This is the outer half of a hollow thigh cover on a walking toy's right leg. Links inside carry the weight; the cover only has to follow them.

- Datum: the knee's axis, at the split between the two halves. "Out" is away from the body.
- Shin: its cheek's inner face is 15.0 out. A 4.8 hole runs to 18.7, and beyond it is a recess 8.6 across.
- A fixed post, 3.6 across, ends 6.2 out and must guide the thigh's upper end. As the leg swings, the knee moves from 10.6 ahead of the post to 12.6 behind it. It is 29.8 below the post at both ends of the swing and 30.7 in the middle.
- A link turns on that post. Its outer face is 4.7 out, and nothing else keeps it on.
- A second link, the bar, turns 9.0 behind the post and 0.5 below it. Its hub is 9.4 across and ends 1.5 out; the screw on it has a washer head 8 across and ends 3.4 out.
- The links sweep through the knee from 10.8 ahead of the axis to 12.8 behind.
- The inner half has a 2.4 peg, 14.6 ahead and 13.4 up.
- 100,000 a year.

The cover needs a pivot below and a guide above that allows for the changing distance to the post. I mould it in ABS with 1.5 walls and cement it to the inner half. The peg sets its place but leaves it free to turn, so the shin must be closed over the knee trunnions of both halves before the cement sets; its holes then hold them in line.

At the knee a 4.6 trunnion stands on a cheek 14.8 out, 0.2 from the shin. It ends at 18.9, 0.2 beyond the hole. A washer-head screw in its end therefore holds the joint without pinching it.

The distance from knee to post varies from 30.7 to 32.4, so a round hole would jam. A slot 3.8 wide takes the post. It lies 6.8 ahead of the knee's centre line, which tips the thigh's top to the rear, and its end centres are 28.7 and 32.0 up. The thigh then swings through 43 degrees.

The slot's rim stands 4.9 out, 0.2 from the link, and keeps it on its post. A block solid from this rim to the skin would be about 4 thick against walls of 1.5, and would sink on the outside. The rim is therefore the end of a wall round the slot, with 1.5 of skin about it. This wall is 0.9 thick, and 1.0 at its foot, because one as thick as the skin could still show outside. The link's eye is 6.6 across, so the rim bears on it with its full 0.9 on each side. Behind the slot itself the skin slopes: a flat floor just clear of the post would leave about 3.4 at the lower end, but only 1.1 at the upper. The floor therefore runs 1.5 under the skin, and is flat only near the upper end, where the post needs the depth and 1.1 is left. The knee is cut away from 11.1 ahead to 14 behind for the links. Five raised louvres decorate the outside.

CAD program (CadQuery, mm):

```python
"""Right thigh outer."""

import math
import cadquery as cq

WALL = 1.5
DRAFT = 1.0
BOSS_DRAFT = 0.7
SHUT_DRAFT = 3
PILOT_D = 1.7
PILOT_BOSS_D = 4.4
PEG_HOLE_D = 2.5
CRANK_Z = 88
CRANK_THROW = 1.3
HIP, LEVEL_HIP, LINK_LENGTH = (3.5, 95.5), (-5.5, 96), 75
BAR_X = (24, 31.5)
LEVEL_X = (31.7, 34.7)
LEVEL_POST = (5.6, 3.6, 36.2)
HIP_HUB_D = 9.4
LINK_EYE_D = 6.6
THIGH_SLOT_Y, THIGH_HUB = -6.8, (0.9, 35.3)  # where the link's post runs in the thigh, and where the bar's hub lies in it at full stride
BOOT_X = 33.5
BOOT_Y = -3
THIGH_X = 30
KNEE = (-1.5, 66.2)
THIGH = [(8.6, -15, 9, 12), (10, -17.6, 10.6, 14.2), (12.4, -18, 11.3, 14.4), (17.6, -17.1, 11.9, 13), (30, -14, 12, 9), (36, -10.6, 10.6, 7.2),
         (39.6, -6.6, 7.6, 5.6), (41.4, -2.6, 3.6, 3)]
THIGH_LOUVRES = [15 + 4.5 * k for k in range(5)]
KNEE_BLOCK = [(-12.6, 11), (-12.6, 1), (-4.8, -5.8), (6.6, 3), (7.6, 11)]
KNEE_GAP = 11.5
KNEE_D = 16.4
TRUNNION_D = 4.6
TRUNNION = 15.4
THIGH_PEGS = [(-14.6, 13.4)]


def strip(a, b, width):
    """The outline of a straight rib or groove from a to b."""
    n = cq.Vector(a[1] - b[1], b[0] - a[0]).normalized() * (width / 2)
    return [(a[0] + n.x, a[1] + n.y), (b[0] + n.x, b[1] + n.y), (b[0] - n.x, b[1] - n.y), (a[0] - n.x, a[1] - n.y)]


def inset(outline, by):
    """The outline with each side moved in."""
    corners = [cq.Vector(*p) for p in outline]
    turn = math.copysign(1, sum(a.cross(b).z for a, b in zip(corners, corners[1:] + corners[:1])))
    normals = [cq.Vector(0, 0, turn).cross(b - a).normalized() for a, b in zip(corners, corners[1:] + corners[:1])]
    moved = [p + (m + n) * (by / (1 + m.dot(n))) for p, m, n in zip(corners, normals[-1:] + normals, normals)]
    return [(p.x, p.y) for p in moved]


def prism(outline, root, tip, draft):
    """A block along x that has the outline at its tip and widens by the draft toward its root."""
    wide = inset(outline, -abs(tip - root) * math.tan(math.radians(draft)))
    return (
        cq.Workplane("YZ", origin=(root, 0, 0))
        .polyline(wide).close()
        .workplane(offset=tip - root)
        .polyline(outline).close()
        .loft(ruled=True)
    )


def pin(at, d, root, tip):
    """A round boss or core pin along x, of diameter d at its tip."""
    length = abs(tip - root)
    wide = d / 2 + length * math.tan(math.radians(BOSS_DRAFT))
    return cq.Workplane(obj=cq.Solid.makeCone(wide, d / 2, length, cq.Vector(root, *at), cq.Vector(tip - root, 0, 0)))


def slot(a, b, width, root, tip):
    """A round-ended bar or slot from a up to b, of that width at its tip, with draft."""
    length = b[1] - a[1]
    wide = width + 2 * abs(tip - root) * math.tan(math.radians(BOSS_DRAFT))
    return (
        cq.Workplane("YZ", origin=(root, a[0], (a[1] + b[1]) / 2))
        .slot2D(length + wide, wide, 90)
        .workplane(offset=tip - root)
        .slot2D(length + width, width, 90)
        .loft(ruled=True)
    )


def along(table, keys, key):
    """The row of a table at a key, between its neighbours."""
    i = min(max(sum(k <= key for k in keys), 1), len(keys) - 1)
    t = min(max((key - keys[i - 1]) / (keys[i] - keys[i - 1]), 0), 1)
    return [a + t * (b - a) for a, b in zip(table[i - 1], table[i])]


def chords(rows):
    return [math.hypot(b[0] - a[0], max(abs(v - u) for u, v in zip(a[1:], b[1:]))) for a, b in zip(rows, rows[1:])]


def faired(rows):
    """Many rows on smooth curves that pass through the given ones and never overshoot them."""
    steps = chords(rows)
    rates = [[(v - u) / h for u, v in zip(a, b)] for a, b, h in zip(rows, rows[1:], steps)]
    slopes = [rates[0], *([2 * p * q / (p + q) if p * q > 0 else 0 for p, q in zip(a, b)] for a, b in zip(rates, rates[1:])), rates[-1]]
    return [[(1 + 2 * t) * (1 - t) ** 2 * a + t * (1 - t) ** 2 * h * p + t * t * (3 - 2 * t) * b + t * t * (t - 1) * h * q
             for a, b, p, q in zip(rows[k], rows[k + 1], slopes[k], slopes[k + 1])]
            for k, h in enumerate(steps) for t in (i / 16 for i in range(16))] + [list(rows[-1])]


def offset_rows(rows, grow):
    """The rows moved out (or in) square to their slope."""
    rates = [[(v - u) / (b[0] - a[0]) for u, v in zip(a, b)] for a, b in zip(rows[:1] + rows, rows[1:] + rows[-1:])]
    start, end, columns = rows[0][0] - grow, rows[-1][0] + grow, []
    for i, way in ((1, -1), (2, 1), (3, 1)):
        columns.append(sorted((r[0] - grow * way * k[i] / math.hypot(1, k[i]), r[i] + grow * way / math.hypot(1, k[i])) for r, k in zip(rows, rates)))
    start, end = max(start, *(c[0][0] for c in columns)), min(end, *(c[-1][0] for c in columns))
    keys = [[s for s, _ in c] for c in columns]
    moved = [[s, *(along(c, k, s)[1] for c, k in zip(columns, keys))] for s in (start + (end - start) * i / 200 for i in range(201))]
    return [r for r in moved if r[2] - r[1] > 2 and r[3] > 0.8]


def arch(station, a0, a1, depth, n, tilt):
    """Half a section, from a0 to a1 and depth high; n: 2 an ellipse, 3 full, 5 nearly square. It leaves the parting with draft."""
    k, lean = 8 * 2 ** (-1 / n) - 4, depth * math.tan(math.radians(1.5 * DRAFT))
    points = [cq.Vector(0, a0, station), cq.Vector(depth, (a0 + a1) / 2, station + tilt * depth), cq.Vector(0, a1, station)]
    tangents = [
        cq.Vector(depth, lean, tilt * depth) * (2 * k),
        cq.Vector(0, k * (a1 - a0 - 2 * lean), 0),
        cq.Vector(-depth, lean, -tilt * depth) * (2 * k),
    ]
    return cq.Edge.makeSpline(points, tangents=tangents, parameters=[0, 0.5, 1], scale=False)


def thigh_skin(grow=0.0):
    """One half of a sculpted body, lofted through its rows. grow: a relief outside it, or the room inside."""
    fine = faired(THIGH)
    fine = offset_rows(fine, grow) if grow else fine
    run = [0]
    for chord in chords(fine):
        run.append(run[-1] + chord)
    count, slope = min(max(round(run[-1] / 3), 12), 30), math.tan(math.radians(DRAFT))
    sections = [along(fine, run, run[-1] * i / count) for i in range(count + 1)]
    middle, half = (fine[0][0] + fine[-1][0]) / 2, (fine[-1][0] - fine[0][0]) / 2
    arches = [cq.Wire.assembleEdges([arch(s, a0, a1, d, 3.4, slope * (middle - s) / half)]) for s, a0, a1, d in sections]
    hull = cq.Workplane(obj=cq.Solid.makeLoft(arches)).faces("%BSPLINE").val()
    edges = sorted(hull.Edges(), key=lambda e: abs(e.positionAt(0.5).x))
    ends = [cq.Edge.makeLine(e.startPoint(), e.endPoint()) for e in edges[2:]]
    outlines = [edges[:2] + ends, *([e, line] for e, line in zip(edges[2:], ends))]
    flats = [cq.Face.makeFromWires(cq.Wire.assembleEdges(outline)) for outline in outlines]
    return cq.Workplane(obj=cq.Solid.makeSolid(cq.Shell.makeShell([hull, *flats])).fix())


def boss(at, d):
    """A boss from the wall to the parting, with a rib that joins it to the side wall."""
    rib = prism(strip(at, (at[0] - 9, at[1]), 0.8 * d), 44, -1, BOSS_DRAFT)
    return pin(at, d, 45, -2).union(rib)


CRANK_TO_HIP = math.hypot(HIP[0], HIP[1] - CRANK_Z)
SWING = math.atan(CRANK_THROW / CRANK_TO_HIP)
STRIDE = LINK_LENGTH * math.sin(SWING)
KNEE_TO_POST = LEVEL_HIP[1] - KNEE[1]
THIGH_SLOT = [math.sqrt(KNEE_TO_POST ** 2 + ahead ** 2 - THIGH_SLOT_Y ** 2) for ahead in (0, STRIDE + 0.3 + abs(BOOT_Y + KNEE[0] - LEVEL_HIP[0]))]  # the link post's way along the thigh


def thigh_fork():
    """The way of the links through the knee."""
    return prism([(-11.1, 12), (-11.1, -10), (14, -10), (14, 7), (8.6, 12)], 0, LEVEL_X[1] + 0.4 - THIGH_X, SHUT_DRAFT)


def make_left_thigh_outer():
    centre = BOOT_X - THIGH_X
    cheek, tip = centre + KNEE_GAP - 0.2, centre + TRUNNION
    block = cheek - 1.2
    inside = [boss(at, PILOT_BOSS_D) for at in THIGH_PEGS]
    ends, rim = [(THIGH_SLOT_Y, THIGH_SLOT[0] - 0.3), (THIGH_SLOT_Y, THIGH_SLOT[1] + 0.2)], LEVEL_X[1] + 0.2 - THIGH_X
    ways = [pin(THIGH_HUB, HIP_HUB_D + 0.3, -1, BAR_X[1] + 0.9 - THIGH_X)]
    # the link's post runs in a slot, whose rim keeps the link on it
    # The wall round the slot is thinner than the skin, so that it doesn't sink; within it the room goes on down to the skin
    inside.append(slot(*ends, LEVEL_POST[1] + 0.2 + 1.2 * WALL, 12, rim).cut(slot(*ends, LEVEL_POST[1], 0, 13)))
    ways += [slot(*ends, LEVEL_POST[1] + 0.2, 0, LEVEL_POST[2] + 0.15 - THIGH_X), slot(*ends, LINK_EYE_D + 0.1, 0, rim - 0.1)]

    trunnion = (
        cq.Workplane("XY")
        .polyline([(cheek - 1, 0), (cheek - 1, TRUNNION_D / 2 + 0.05), (tip - 0.3, TRUNNION_D / 2), (tip, TRUNNION_D / 2 - 0.3), (tip, 0)])
        .close()
        .revolve(360, (0, 0, 0), (1, 0, 0))
    )
    louvres = cq.Workplane("YZ", origin=(3, 0, 0))
    for z in THIGH_LOUVRES:
        louvres = louvres.polyline(strip((-5, z + 1), (7, z - 1), 2.4)).close()
    louvres = louvres.extrude(17)

    thigh = (
        thigh_skin()
        .union(prism(KNEE_BLOCK, 0, block, BOSS_DRAFT))
        .union(pin((0, 0), KNEE_D - 0.8, 0, cheek))
        .union(trunnion)
        .union(thigh_skin(0.9).intersect(louvres))
    )
    room = (
        thigh_skin(-WALL)
        .union(prism(inset(KNEE_BLOCK, WALL)[:4] + [(6.1, 13), (-11.1, 13)], 0, block - WALL, BOSS_DRAFT))
        .union(pin((0, 0), KNEE_D - 0.8 - 2 * WALL, 0, cheek - WALL))
    )
    for body in inside:
        room = room.cut(body)
    thigh = thigh.cut(room).cut(thigh_fork())
    for way in ways:
        thigh = thigh.cut(way)
    # The hole in which a screw cuts its thread
    thigh = thigh.cut(pin((0, 0), PILOT_D, tip + 1.2, tip - 6))
    for at in THIGH_PEGS:
        thigh = thigh.cut(pin(at, PEG_HOLE_D - 0.05, -1, 6))
    return thigh


result = make_left_thigh_outer().mirror("YZ")
```
